A toothed strap crosses the patient's instep and locks in a ratchet buckle. Your part is the short strap that holds this buckle up from the side of the heel cup. Datum: the 4 mm rivet's axis where it leaves the cup's inner wall; height up along the strap, depth in toward the foot, in mm.

The rivet grips the 4 mm wall and your part, 7 in all, and the strap must swing on it. The buckle is 40 long and 24 wide. Its flat underside leans 62° from upright, in over the foot. An M4 thread opens in that face at height 56, depth 16; the thread is 3.6 deep, and its screw comes from the foot's side. The toothed strap is 18 wide.

Take 100 N of pull, hand-tightened. It must hold its shape when open, so that one hand can close it, yet give with the shoe. Disinfectant is wiped on it. 200 a year.

A webbing strap would fall over when the buckle is open. This one has to stand by itself and still give, so I use 3 mm polypropylene sheet, cut flat and bent hot. It takes disinfectant, and 200 a year do not pay for a mould.

The width is 18 mm, like the toothed strap. At the M4 hole, 100 N over 13.5 x 3 mm is 2.5 MPa, so stiffness decides the thickness and not strength. The rivet's grip asks for the same 3 mm: 7 less the cup's 4.

From the rivet the strap runs straight up the cup's wall. It then turns by 62° with a 12 mm inner radius and lies flat under the buckle. The wide bend suits hot forming and leaves no sharp corner on the foot. A 4.2 mm hole lets it swing on the rivet, 8 mm from the lower end. A 4.5 mm hole takes the M4 screw, 14 mm from the upper end.

The model, in CadQuery:

```python
"""Buckle strap. The short strap, which carries the ratchet under the ladder strap, as the toothed strap is called here.
y is the height and z the depth in toward the foot; the brief's datum lies at (0, 0, -61)."""

import math
import cadquery as cq

CLEAR = {3: 3.4, 4: 4.5, 5: 5.5, 6: 6.6, 8: 9, 10: 11}
SOLE = (130, 5)
LADDER, RATCHET, RATCHET_FLOOR = (28, 62, 4), (40, 24), 3.6  # where the ladder strap leaves its arch, its straight end, its pitch; length and width of the buckle
HEEL_T = 4
INSTEP = (18, 3, 22)

ARCH_HALF = SOLE[0] / 2 - HEEL_T - INSTEP[1] / 2  # the straps swing about z on their rivets, and arch toward +y
ARCH_R, ARCH_Y = ARCH_HALF - 6.5, INSTEP[2] + 0.5
LEAN = math.radians(LADDER[0])


def past_arch(along, out=0):
    """(y, z) of a place by the ladder strap's straight end."""
    r = ARCH_R + out
    y = ARCH_Y + r * math.cos(LEAN) - along * math.sin(LEAN)
    z = ARCH_R - ARCH_HALF - r * math.sin(LEAN) - along * math.cos(LEAN)
    return y, z


def corner(out, z):
    """(y, z) where a line beside the ladder strap's straight end comes down to depth z."""
    (y0, z0), (y1, z1) = past_arch(4, out), past_arch(RATCHET[0], out)
    return y0 + (y1 - y0) * (z - z0) / (z1 - z0), z


w, t, _ = INSTEP
outer = -t / 2 - RATCHET_FLOOR  # the face under the ratchet
inner = outer - t
z_outer, z_inner = -ARCH_HALF - t / 2, -ARCH_HALF + t / 2
outer_bend, inner_bend = corner(outer, z_outer), corner(inner, z_inner)

strap = (
    cq.Workplane("YZ")
    .polyline([
        (-8, z_outer),
        outer_bend,
        past_arch(4, outer),
        past_arch(4, inner),
        inner_bend,
        (-8, z_inner),
    ])
    .close()
    .extrude(w / 2, both=True)
)
strap = strap.edges(cq.selectors.NearestToPointSelector((0, *outer_bend))).fillet(12 + t)
strap = strap.edges(cq.selectors.NearestToPointSelector((0, *inner_bend))).fillet(12)

# rivet
strap = (
    strap.copyWorkplane(cq.Workplane("XY", origin=(0, 0, z_inner)))
    .pushPoints([(0, 0)])
    .hole(4.2, t)
)

# ratchet screw
ratchet_face = cq.Plane(
    origin=(0, *past_arch(RATCHET[0] / 2 - 2, outer)),
    xDir=(1, 0, 0),
    normal=(0, math.cos(LEAN), -math.sin(LEAN)),
)
strap = (
    strap.copyWorkplane(cq.Workplane(ratchet_face))
    .pushPoints([(0, 0)])
    .hole(CLEAR[4], t)
)

result = strap
```
